We need the line that takes compressed refrigerant gas from the oil separator to the condenser in our bench thermal shock tester. Take the mouth of the separator's outlet socket as datum. It faces the cabinet's side cover, whose inner face is 40.8 mm away. The condenser's top tube faces the same way; its mouth lies 138 mm rearward, 204.5 mm higher and 31 mm further from the cover. The separator socket has a 6.1 mm bore and the condenser tube 6.3 mm; each takes 8 mm of pipe.

The high-pressure cut-out is at 26 bar, and the line must bear three times that, 78 bar. It carries hot gas with some ester oil, and must stay sealed for the life of the instrument. Both neighbours are fixed to the cabinet, so neither end moves. We build 120 a year.

Two fixed sockets face the same way, so a U-shaped pipe joins them with the fewest bends. It is 6 × 0.8 mm copper, which brazes readily and suits refrigerant and ester oil. A CNC bender makes it without a dedicated mould.

- **Strength:** at 78 bar the wall sees 7.8 × 5.2 / (2 × 0.8) = 25 MPa, far below copper's tensile strength of about 200 MPa.
- **Route:** the middle runs straight and diagonally between the two heights. Both 90° bends therefore lie in one plane, and the tube needs no odd twist between them.
- **Bends:** the radius is 12 mm, twice the diameter.
- **Distance from the sockets:** the middle's centre line stands 19.5 mm in front of the separator socket. The bend takes 12 mm of that and leaves 7.5 mm straight outside the joint. About 18 mm stays free to the cover.
- **Ends:** 8 mm enters each neighbour for brazing.

The part in build123d (millimetres):

```python
"""Hot gas pipe, in the cabinet's frame: x rearward, y away from the side cover that the sockets face, z up.
The mouth of the separator's outlet socket is at (425, -178, 117.5)."""

from build123d import *

Y = Vector(0, 1, 0)
Z = Vector(0, 0, 1)
BRAZE = 0.1  # a socket over its pipe


def at(point, axis=Z, x_dir=None):
    return Plane(point, x_dir=x_dir, z_dir=axis).location


DEPTH = 590
FOOT_H = 15
BASE_T, THICK, THIN = 2.5, 2, 1.2  # steel sheet
FLOOR = FOOT_H + BASE_T
BACK = DEPTH - THICK
SOCKET = 8
LIQUID = (6, 4.4)
BOX_Y = (72, 208)
PLATES = (76, 206, 30)
STUB = 15
SPACER = 30
PORT_Y = BOX_Y[1] - THIN - SPACER - PLATES[2] - STUB
PIPE_Y = PORT_Y - 32
SEPARATOR_Y = PORT_Y + 27.5
FIN_T = 0.2
FIN_PITCH = 2.5
FINS = 80
TUBE_PITCH = 30
TUBES = 8
PACK_L = (FINS - 1) * FIN_PITCH + FIN_T
PACK_X = BACK - 25
PACK_Y = -34
PACK_Z = 217
TUBE_Z = [(i - (TUBES - 1) / 2) * TUBE_PITCH for i in range(TUBES)]
TUBE_MOUTH = PACK_Y - PACK_L / 2 - 14
OIL_AT = Vector(425, -138, FLOOR)
OIL_L = 170
OIL_LINE = (3, 1.8)
OIL_STUBS = {"in": (Vector(0, -40, 145), LIQUID, -Y), "out": (Vector(0, -40, 100), LIQUID, -Y), "oil": (Vector(0, -40, 55), OIL_LINE, -Y),
             "gauge": (Vector(-15, 0, OIL_L + 10), LIQUID, Z), "unloader": (Vector(15, 0, OIL_L + 10), LIQUID, Z)}
WARM_Y = OIL_AT.Y - (SEPARATOR_Y - PIPE_Y)


def pierce(points, axis, d, reach=6):
    with Locations(*[at(p, axis) for p in points]):
        Cylinder(d / 2, 2 * reach, mode=Mode.SUBTRACT)


def tube(path, size, tapping=()):
    """tapping: (point of the centre line, way out, tube) of each hole for a thin branch."""
    with BuildPart() as swept:
        with BuildSketch(Plane(path @ 0, z_dir=path % 0)):
            Circle(size[0] / 2)
            if size[1]:
                Circle(size[1] / 2, mode=Mode.SUBTRACT)
        sweep(path=path)
        for point, out, (d, _) in tapping:
            pierce([Vector(point) + out * size[0] / 2], out, d + BRAZE, 2)
    part = swept.part
    part.centre_line, part.stock, part.tapping = path, size, tapping
    return part


def pipe(size, *corners, radius=None, tapping=()):
    with BuildLine() as line:
        FilletPolyline(corners, radius=radius or 2 * size[0])
    return tube(line.wire(), size, tapping)


def jumper(size, y, start, *via, end, **more):
    """A pipe between two sockets that open toward -y; its middle lies in the plane y."""
    start, end = Vector(start), Vector(end)
    return pipe(size, start, *[(x, y, z) for x, z in [(start.X, start.Z), *via, (end.X, end.Z)]], end, **more)


def oil_port(name):
    mouth, _, out = OIL_STUBS[name]
    return OIL_AT + mouth - out * SOCKET


result = jumper(LIQUID, WARM_Y, oil_port('out'), end=(PACK_X, TUBE_MOUTH + SOCKET, PACK_Z + TUBE_Z[-1]))
```
